- 5,000 a year, for a small indoor battery cart.
- Job: closes the cart from below and holds two AA cells (to 14.5 x 50.5 mm), loaded from underneath.
- Datum: x rearward from the wheel axis, y right from the centre line, z down from the deck's underside.
- Deck: covers x -63 to 29, y ±46. Screws of 2.9 mm enter at (-57.7, ±22) and (21.5, ±40), to z = 16.5.
- Axles: 8 mm collars leave both sides at x = 0, z = 11. They are fitted first; the box comes up from below.
- Tyres: inner faces at y = ±47.75. Lowest point allowed: z = 29.
- Wires cross above the cells and need 5 mm.
- Door: needs a 56 x 30.5 mm opening centred at (-30.2, 2.25), two 4.6 mm wide tab notches on its right edge at x = -44.7 and -15.7, and a 13 mm wide latch edge at y = -19.5.
- Contacts: 0.4 mm plates, 10 mm high, with a 0.7 mm positive pip. A reversed cell must not touch the pip. Two plates, 11 mm wide, stand at the front, and their 3 mm wide lugs rise through the bay's roof to the wires. One plate, 25.8 mm wide, joins the cells at the rear.
- Load: 46 g of cells, plus contact springs.

ABS insulates the cells, and 5,000 a year pays for an injection mould. Nearly everything is shaped for a straight pull: 1.5 mm walls, 1° draft outside and no side cores.

The axle slots are 9.4 mm wide at the collar, which gives 0.7 mm at the sides and below. They run open to the rim, so the box can rise past the fitted axles. Two narrower side slots are also open to the rim. Each lies in a 0.2 mm deep panel, whose lower edge must spring free of the mould.

At 25 mm deep, the box leaves 7 mm between the cell troughs and the deck for wires. Pads at the bay's ends stand about 0.4 mm beyond the positive pip. A cell's nub enters the window between them, but a reversed cell's flat end stops on the pads.

The screw bosses are 5.4 mm in diameter and stand off the walls on 0.7 mm webs, which limits sink marks. Each hole is 3.3 mm wide for the first 9 mm, then 2.4 mm where the screw bites. The step keeps the long core pin stiff.

CAD program (CadQuery, mm):

```python
"""Box. x and y are as in the brief; z runs up from the box's underside, which lies 25 mm below the deck's."""

import cadquery as cq
from math import radians, sqrt, tan

tyre_r = 33
axle_z = tyre_r
plate_z = 44  # underside of the deck, above the ground
draft = 1
fine_draft = 0.6
plate_w = 92
rear_x = 29
corner_r = 5
box_screws = [(x, side * y) for x, y in ((-57.7, 22), (21.5, 40)) for side in (-1, 1)]
box_h = 25
box_z = plate_z - box_h
box_l = 92
box_x = rear_x - box_l / 2
wall = 1.5
box_edge_r, floor_edge_r = 1.5, 0.5
boss_d = 5.4
boss_hole_d = 2.4
web_t = 0.7
boss_draft = 0.5
boss_mouth_d, boss_mouth_depth = 3.3, 9  # the hole steps down, which keeps its core pin stiff
shaft_slot_w = 9.4
vent_x, vent_w, vent_h = -33, 4.6, 15.5
panel_w, panel_h, panel_depth = 13, 18.5, 0.2
bay_x, bay_y = -30.2, 2.25
opening_l, opening_w = 56, 30.5
bay_l = 55.2
bay_front, bay_rear = bay_x - bay_l / 2, bay_x + bay_l / 2
cell_pitch, cell_z, trough_r = 14.8, 9.1, 7.35
cell_ys = (bay_y - cell_pitch / 2, bay_y + cell_pitch / 2)
rib_z, valley_z = 13.2, 15.6
pad_t, pad_window = 1.7, 9
latch_w = 13
latch_far = -19.5
finger_w, finger_far = 9, -22
tab_pitch = 29
tab_w = 4
contact_t = 0.4
contact_w = 11
contact_h = 10
contact_play = 0.1
lug_w = 3
lug_top = 12.6
slot_top = cell_z + contact_h / 2
lead_in, edge_break = 0.4, 0.2


def level(z):
    return cq.Workplane("XY", origin=(0, 0, z))


def lean(height, angle=fine_draft):
    return height * tan(radians(angle))


def rounded_rect(length, width, radius):
    return cq.Sketch().rect(length, width).vertices().fillet(radius)


def core_pin(depth):
    """What the stepped core pin of a screw boss takes out, from z = 0 down, with a lead-in at the mouth and at the step."""
    mouth, hole, lower = boss_mouth_d / 2, boss_hole_d / 2, depth - boss_mouth_depth
    return (
        cq.Workplane("XZ")
        .polyline([
            (0, 0), (0, -depth), (hole - lean(lower, boss_draft), -depth), (hole, -boss_mouth_depth),
            (mouth - lean(boss_mouth_depth, boss_draft), lead_in - boss_mouth_depth), (mouth, -edge_break), (mouth + edge_break, 0),
        ])
        .close()
        .revolve(360, (0, 0, 0), (0, 1, 0))
    )


def box_body():
    """The outside of the box, with a shallow panel round each side vent."""
    body = (
        level(box_h).center(box_x, 0)
        .placeSketch(rounded_rect(box_l, plate_w, corner_r))
        .extrude(-box_h, taper=draft)
        .faces("<Z").edges().fillet(box_edge_r)
    )
    for side in (-1, 1):
        panel = (
            cq.Workplane("XY")
            .box(panel_w, 2, 2 * panel_h)
            .rotate((0, 0, 0), (1, 0, 0), -side * draft)
            .translate((vent_x, side * (plate_w / 2 + 1 - panel_depth), box_h))
        )
        body = body.cut(panel)
    return body


def troughs(grow, between_z):
    """Two round troughs side by side, open below and filled between to that height."""
    r = trough_r + grow
    half, flare = cell_pitch / 2 + r, lean(cell_z, draft)
    inner = sqrt(r**2 - (between_z - cell_z) ** 2)
    shape = (
        cq.Workplane("YZ", origin=(bay_x, 0, 0))
        .moveTo(bay_y - half - flare, 0)
        .lineTo(bay_y + half + flare, 0)
        .lineTo(bay_y + half, cell_z)
        .threePointArc((cell_ys[1], cell_z + r), (cell_ys[1] - inner, between_z))
        .lineTo(cell_ys[0] + inner, between_z)
        .threePointArc((cell_ys[0], cell_z + r), (bay_y - half, cell_z))
        .close()
        .extrude(bay_l, both=True)
    )
    ends = (
        level(0).center(bay_x, bay_y)
        .rect(bay_l + 2 * (grow + lean(slot_top)), 2 * opening_w)
        .extrude(box_h, taper=fine_draft)
    )
    return shape.intersect(ends)


def bay_room():
    """The room for the cells, their contacts, the door and its latch."""
    slot, flare = contact_t + contact_play, 2 * lean(slot_top)
    # End pads: they seat the door, hold the contacts and keep a reversed cell off them.
    pads = (
        level(box_h)
        .pushPoints([(bay_front - 1, bay_y), (bay_rear + 1, bay_y)])
        .rect(2 * (pad_t + 1), 2 * opening_w)
        .extrude(wall - box_h, taper=fine_draft)
    )
    front_windows = (
        level(0)
        .pushPoints([(bay_front + pad_t / 2 + 0.1, y) for y in cell_ys])
        .rect(pad_t + 0.2 + flare, pad_window)
        .extrude(slot_top, taper=fine_draft)
    )
    rear_window = (
        level(0).center(bay_rear - pad_t / 2 - 0.1, bay_y)
        .rect(pad_t + 0.2 + flare, cell_pitch + pad_window)
        .extrude(slot_top, taper=fine_draft)
    )
    front_slots = (
        level(0)
        .pushPoints([(bay_front + slot / 2, y) for y in cell_ys])
        .rect(slot + flare, contact_w + contact_play + flare)
        .extrude(slot_top, taper=fine_draft)
    )
    rear_slot = (
        level(0).center(bay_rear - slot / 2, bay_y)
        .rect(slot + flare, cell_pitch + contact_w + contact_play + flare)
        .extrude(slot_top, taper=fine_draft)
    )
    # The lugs pass through the roof.
    lugs = (
        level(slot_top)
        .pushPoints([(bay_front + pad_t / 2, y) for y in cell_ys])
        .rect(pad_t, lug_w + 0.6)
        .extrude(lug_top - contact_h / 2, taper=fine_draft / 2)
    )
    opening = level(0).center(bay_x, bay_y).rect(opening_l, opening_w).extrude(wall)
    latch = level(0).center(bay_x, (latch_far + bay_y) / 2).rect(latch_w, bay_y - latch_far).extrude(wall)
    finger = level(0).center(bay_x, (finger_far + bay_y) / 2).rect(finger_w, bay_y - finger_far).extrude(wall)
    return (
        troughs(0, rib_z)
        .cut(pads)
        .union(front_windows)
        .union(rear_window)
        .union(front_slots)
        .union(rear_slot)
        .union(lugs)
        .union(opening.union(latch).union(finger))
    )


cavity = (
    level(box_h).center(box_x, 0)
    .placeSketch(rounded_rect(box_l - 2 * wall, plate_w - 2 * wall, corner_r - wall))
    .extrude(wall - box_h, taper=draft)
    .faces("<Z").edges().fillet(floor_edge_r)
)
box = box_body().cut(cavity).union(troughs(wall, valley_z))

# Screw bosses stand off the nearest wall, and a thin web ties them to it
spread = lean(box_h - 1, boss_draft)
for x, y in box_screws:
    toward = (box_x - box_l / 2 + wall, y) if x < 0 else (x, (plate_w / 2 - wall) * y / abs(y))
    web_l, web_w = (abs(toward[0] - x), web_t) if x < 0 else (web_t, abs(toward[1] - y))
    boss = level(1).center(x, y).circle(boss_d / 2 + spread).extrude(box_h - 1, taper=boss_draft)
    web = (
        level(1).center((x + toward[0]) / 2, (y + toward[1]) / 2)
        .rect(web_l + 2 * spread, web_w + 2 * spread)
        .extrude(box_h - 1, taper=boss_draft)
    )
    box = box.union(boss).union(web)
for x, y in box_screws:
    box = box.cut(core_pin(box_h - wall).translate((x, y, box_h)))

box = box.cut(bay_room())

# Notches for the door's tabs
flare = lean(box_h, draft)
notches = (
    level(wall + box_h).center(bay_x, bay_y + opening_w / 2)
    .rarray(tab_pitch, 1, 2, 1)
    .rect(tab_w + 0.6 + 2 * flare, 5 + 2 * flare)
    .extrude(-box_h, taper=draft)
)
box = box.cut(notches)

# Shaft slots and vents run out to the rim.
shaft_z, vent_z = axle_z - box_z, box_h - vent_h
for side in (-1, 1):
    slots = (
        cq.Workplane("XZ", origin=(0, side * (plate_w / 2 - wall), 0))
        .moveTo(-shaft_slot_w / 2, shaft_z)
        .threePointArc((0, shaft_z - shaft_slot_w / 2), (shaft_slot_w / 2, shaft_z))
        .lineTo(shaft_slot_w / 2 + flare, shaft_z + box_h)
        .lineTo(-shaft_slot_w / 2 - flare, shaft_z + box_h)
        .close()
        .moveTo(vent_x - vent_w / 2, vent_z)
        .lineTo(vent_x + vent_w / 2, vent_z)
        .lineTo(vent_x + vent_w / 2 + flare, vent_z + box_h)
        .lineTo(vent_x - vent_w / 2 - flare, vent_z + box_h)
        .close()
        .extrude(wall + 0.5, both=True)
    )
    box = box.cut(slots)

result = box
```
